A servo motor's rotor core, 52 mm long, is stacked from this sheet, and 2,080,000 sheets are needed a year. The core sits on a 30 h5 shaft with one keyway, 5.15 mm wide and 2.2 mm deep, and passes on 23.3 N m at peak. Round it lie two rows of ten magnets, one on each half of the length. They are 21 mm wide and 1.5 mm thick at their edges, with flat backs 37 mm from the axis. The stator has twelve slots, so cogging repeats every 6 degrees, and the rear row must sit 3 degrees round from the front row to cancel it. The rotor turns at up to 3,000 rpm.

Both halves of the core can share one die if the sheet is not symmetrical. The key tab lies 1.5 degrees off the middle of a magnet flat. Turning the second half of the stack over puts its flats 1.5 degrees to the other side, which makes the 3 degrees.

The sheet is 0.5 mm M400-50A with self-bonding varnish. Bore and outline are cut in one stroke of a compound die, so that they run true to each other.

Ten flats, 21.2 mm wide, take the magnets with 0.2 mm of play. Between them ribs stand 0.95 mm proud, up to a diameter of 78.8 mm. They locate the magnets sideways and stay below the magnets' edges.

The bore is 30.04 mm, to slide on and be bonded. The tab is 5 mm wide and reaches 2 mm inward. If the tabs had to carry the peak torque without the bond, each would take 23,300/14/104 = 16 N, or about 23 MPa on its flank.

The part in FreeCAD (millimetres):

```python
"""Rotor lamination."""

import FreeCAD as App
import Part
from FreeCAD import Vector

SHEET = 0.5
POLES = 10
FLAT_Y = 37
ROTOR_RIB_D = 78.8
SKEW = 3
MAGNET_W = 21
TAB_W = 5
TAB_H = 2
CORE_PLAY = 0.04
CORE_SEAT_D = 30


def rotor_sheet():
    """The tab lies half the skew off a pole: the second half of the stack is turned over."""
    sheet = Part.makeCylinder(ROTOR_RIB_D / 2, SHEET)
    width = MAGNET_W + 0.2
    flat = Part.makeBox(5, width, SHEET, Vector(FLAT_Y, -width / 2, 0))
    cuts = [
        flat.rotated(Vector(0, 0, 0), Vector(0, 0, 1), SKEW / 2 + i * 360 / POLES)
        for i in range(POLES)
    ]
    cuts.append(Part.makeCylinder((CORE_SEAT_D + CORE_PLAY) / 2, SHEET))
    sheet = sheet.cut(cuts)

    tab = Part.makeBox(
        2 * TAB_H, TAB_W, SHEET, Vector(CORE_SEAT_D / 2 - TAB_H, -TAB_W / 2, 0)
    )
    # only the corners inside the bore are free
    corners = [
        e for e in tab.Edges
        if e.BoundBox.ZLength > SHEET / 2 and e.CenterOfMass.x < CORE_SEAT_D / 2
    ]
    tab = tab.makeFillet(0.4, corners)
    return sheet.fuse(tab).removeSplitter()


lamination = rotor_sheet()

result = lamination
Part.show(result)
```
